Two of these plates, 6.4 mm apart on a common hub, form the lever that stretches a circuit breaker's closing spring.

Positions are seen from the front, from the lever's axis (x right, z up).
- Hub: 15 mm seat, 3 mm long for each plate.
- 6 mm pins: push link at x 7.8, z -29; closing spring at x 23, z 19.3. The spring pulls with 450 N, and its coils begin 7.8 mm from the pin.
- Stroke pin: 12 mm shank in the front plate at x -24.5, z -12.5. A bar loads it with up to 1,400 N, 2.8 mm in front of the plate.
- The lever turns 49.5° clockwise and springs back. 5° beyond rest it must land flat under a pack of leaves, 20 mm high, whose underside is at z -36, from x 20.3 to 38.3. Estimated blow: 3 kN a plate.
- Fixed posts below begin 64 mm from the axis.
- 8,000 plates a year.

The overhung stroke pin decides the material. It tips in its hole, and the edge pressure is 1,400 / (12 × 3) + 6 × 1,400 × 4.3 / (12 × 3²) = 373 MPa. That is above the yield point of S355, so the plate is cut from tempered 42CrMo4. Laser cutting it in that state avoids distortion from later hardening.

The outline follows the pins. The arm to the stroke pin leaves 5 mm of metal round the hole, which is countersunk behind for the pin's riveted end. The eye for the spring has a 7.5 mm radius, 0.3 mm short of the first coil.

Below the hub the plate passes to the left of the leaves and hooks under them with a foot. The foot's top is cut 5° out of level, so it comes flat as it lands. The lower edge stays inside the posts' 64 mm.

Both plates are the same piece; the rear one's stroke pin hole stays empty.

The part in OpenSCAD (millimetres):

```openscad
// Lever plate.
// Its foot reaches round the pack of leaves, and lands flat on them from below
// 5 degrees beyond the lever's rest.
// Drawn about the lever's axis, lying on its rear face: the brief's z is y here.

$fn = 96;
eps = 0.01;

function polar(centre, radius, angle) = centre + radius * [cos(angle), sin(angle)];
function heading(start, end) = atan2(end[1] - start[1], end[0] - start[0]);

// A point of a piece that is turned by angle and has its pivot at origin.
function swung(point, angle, origin = [0, 0]) =
    polar(origin, norm(point), heading([0, 0], point) + angle);

PIN_D = 6;
LEVER_AT = [33.5, 185.5];
STROKE_PIN_AT = [9, 173];
LEAF_PACK_AT = [56.5, 159.5];
LEAVES = 20;
LEAF_T = 1;
LEAF_PACK_BOTTOM = LEAF_PACK_AT[1] - LEAVES * LEAF_T / 2;
LINK_T = 3;
PUSH_PIN = polar(LEVER_AT, 30, -75);
SPRING_PIN = polar(LEVER_AT, 30, 40);
LEVER_SEAT_D = 15;
LEVER_WEB_R = 13;
LEVER_SOLE_Z = 128;
STROKE_SHANK = 12;
STROKE_RIM = 5;
TOE_LAG = 5;
RIVET_SINK = STROKE_SHANK + 1.6;

module holes(diameter, points) {
    for (p = points) translate(p) circle(d = diameter);
}

// The arc that rounds the corner at c, between its neighbours before and after.
function corner_arc(before, c, after, radius, steps = 24) =
    let (
        a = (before - c) / norm(before - c),
        b = (after - c) / norm(after - c),
        half = acos(a * b) / 2,
        centre = c + (a + b) / norm(a + b) * radius / sin(half),
        first = heading(centre, c + a * radius / tan(half)),
        sweep = (cross(-a, b) > 0 ? 1 : -1) * (180 - 2 * half)
    )
    [for (i = [0 : steps]) polar(centre, radius, first + sweep * i / steps)];

// A face through corners [u, v], or [u, v, radius] where they are rounded.
module outline(corners) {
    n = len(corners);
    points = [for (c = corners) [c[0], c[1]]];
    polygon([
        for (i = [0 : n - 1])
            each len(corners[i]) == 3
                ? corner_arc(points[(i + n - 1) % n], points[i], points[(i + 1) % n], corners[i][2])
                : [points[i]]
    ]);
}

// Two round ends and the tangents between them.
module limb(start, start_r, end, end_r) {
    hull() {
        translate(start) circle(start_r);
        translate(end) circle(end_r);
    }
}

module lever_plate() {
    pins = [for (p = [STROKE_PIN_AT, PUSH_PIN, SPRING_PIN]) p - LEVER_AT];
    toe = LEAF_PACK_AT[0] - LEVER_AT[0];
    top = LEAF_PACK_BOTTOM - LEVER_AT[1];
    sole = LEVER_SOLE_Z - LEVER_AT[1];
    foot = [
        for (c = [[5, -8, 6], [5, 0, 1], [-6.5, 0, 2]])
            let (p = swung([toe + c[0], top + c[1]], -TOE_LAG))
            [p[0], p[1], c[2]]
    ];
    sink = (RIVET_SINK - STROKE_SHANK) / 2;

    difference() {
        linear_extrude(LINK_T) difference() {
            union() {
                circle(LEVER_WEB_R);
                limb([0, 0], 12, pins[0], STROKE_SHANK / 2 + STROKE_RIM);
                limb([0, 0], 10, pins[2], 7.5);
                outline([
                    [-LEVER_WEB_R, 0],
                    [-LEVER_WEB_R + 2, sole, 16],
                    [toe - 8, sole, 16],
                    each foot,
                    [LEVER_WEB_R + 1.5, pins[1][1] - 1, 6],
                    [LEVER_WEB_R, 0]
                ]);
            }
            holes(LEVER_SEAT_D, [[0, 0]]);
            holes(STROKE_SHANK, [pins[0]]);
            holes(PIN_D, [pins[1], pins[2]]);
        }
        // 45 degree countersink for the rivet
        translate([pins[0][0], pins[0][1], -eps])
            cylinder(h = sink + 2 * eps, r1 = RIVET_SINK / 2 + eps, r2 = STROKE_SHANK / 2 - eps);
    }
}

lever_plate();
```
